A show robot wears a wide band round its base, under a narrower tapering body. Please design the panel that closes the band at the front; the same panel closes the back, so two a year.

Heights are from the floor, depths from the robot's middle. The printed toes end just below 297 mm, where the panel starts. The chassis inside has an upright rim 294 mm from the middle, up to a height of 339, and needs 3 mm of air. The body's lower rim is at height 434, with its outer face 270.2 mm from the middle, and the panel must be joined to it there.

At each side it meets a corner panel that turns back by 27 degrees. Those joints lie 135 mm from the centre line at the bottom and 124 mm at the body. It gets knocks from shoes and carries nothing else. White, and visible.

From the chassis to the body's rim the panel has to step in by 27 mm. I do that with two bends in one piece of 1.2 mm DC01: an upright face from 297 to 384 mm, a ledge that slopes in up to 421, and an upright collar up to 442. The collar laps the body's rim by 8 mm, which leaves room to stitch-weld it from inside.

The lower face stands at 297 mm, which gives the chassis its 3 mm of air. The panel narrows from 270 to 248.5 mm so that its sides follow the joints with the corner panels. Those edges stand back 0.07 mm for the weld.

Laser and brake suit two pieces with no tooling. The cut edges are broken 0.3 mm on the outer face by hand before folding, because paint leaves a sharp edge thin. There are no holes.

CAD program (OpenSCAD, mm):

```openscad
// Band end.

$fn = 96;

SKIN = 1.2;  // body sheet and its inner radius
SKIN_BEND = 1.5;
SEAM = 0.07;  // how far an edge stands back from a weld seam
EDGE_BREAK = 0.3;
BODY_RING = [177, 269, 53, 434];
COLLAR = [BODY_RING[0] + SKIN + 0.05, BODY_RING[1] + SKIN + 0.05, 54];  // the band's panels are fitted to the body's rim, and welded to it
BAND_RINGS = [[216, 297, 81, 297], [216, 297, 81, 384], concat(COLLAR, [421]), concat(COLLAR, [442])];  // wide, deep, corner, z

eps = 0.01;

// The right end of the front of each ring.
BAND = [for (r = BAND_RINGS) [r[0] - r[2], -r[1], r[3]]];

TILT = atan2(BAND[2][1] - BAND[1][1], BAND[2][2] - BAND[1][2]);  // of the middle flat, from upright

// How far the flats stand back from each ring for a bend; 0 at a free edge.
BACK = [0, SKIN_BEND * tan(TILT / 2), (SKIN_BEND + SKIN) * tan(TILT / 2), 0];

// Height of flat k, along the sheet.
function rise(k) = norm([BAND[k + 1][1] - BAND[k][1], BAND[k + 1][2] - BAND[k][2]]);

// Half the width of flat k at height v, with its sides standing back by gap.
function half(k, v, gap) =
    let (slope = (BAND[k + 1][0] - BAND[k][0]) / rise(k))
    BAND[k][0] + slope * v - gap * sqrt(1 + slope * slope);

function stand_back(ring, gap) = BACK[ring] > 0 ? BACK[ring] : gap;

module outline(k, gap) {
    low = stand_back(k, gap);
    high = rise(k) - stand_back(k + 1, gap);
    a = half(k, low, gap);
    b = half(k, high, gap);
    polygon([[-a, low], [a, low], [b, high], [-b, high]]);
}

// A flat of the sheet, with the break on the outer face's cut edges.
module flat(k) {
    hull() {
        linear_extrude(SKIN - EDGE_BREAK) outline(k, SEAM);
        linear_extrude(SKIN) outline(k, SEAM + EDGE_BREAK);
    }
}

// An arc from -TILT to 0 degrees, running on by eps into the flats at both ends.
function arc(r) =
    let (steps = ceil($fn * TILT / 360))
    concat(
        [[r * cos(TILT) - eps * sin(TILT), -r * sin(TILT) - eps * cos(TILT)]],
        [for (i = [0:steps]) let (a = -TILT * (1 - i / steps)) r * [cos(a), sin(a)]],
        [[r, eps]]
    );

module bend_profile() {
    inner = arc(SKIN_BEND);
    outer = arc(SKIN_BEND + SKIN);
    polygon(concat(outer, [for (i = [len(inner) - 1:-1:0]) inner[i]]));
}

// The bend at ring k, as wide as the narrower of its two flats; turn: of its profile.
module bend(k, turn) {
    width = 2 * min(half(k - 1, rise(k - 1) - BACK[k], SEAM), half(k, BACK[k], SEAM));
    rotate([90, 0, 90])
        linear_extrude(width, center = true)
            rotate(turn) bend_profile();
}

union() {
    for (k = [0:2])
        translate([0, BAND[k][1], BAND[k][2]])
            rotate([90 - (k == 1 ? TILT : 0), 0, 0])
                flat(k);

    translate([0, BAND[1][1] + SKIN_BEND, BAND[1][2] - BACK[1]])
        bend(1, 180);
    translate([0, BAND[2][1] - SKIN_BEND - SKIN, BAND[2][2] + BACK[2]])
        bend(2, 0);
}
```
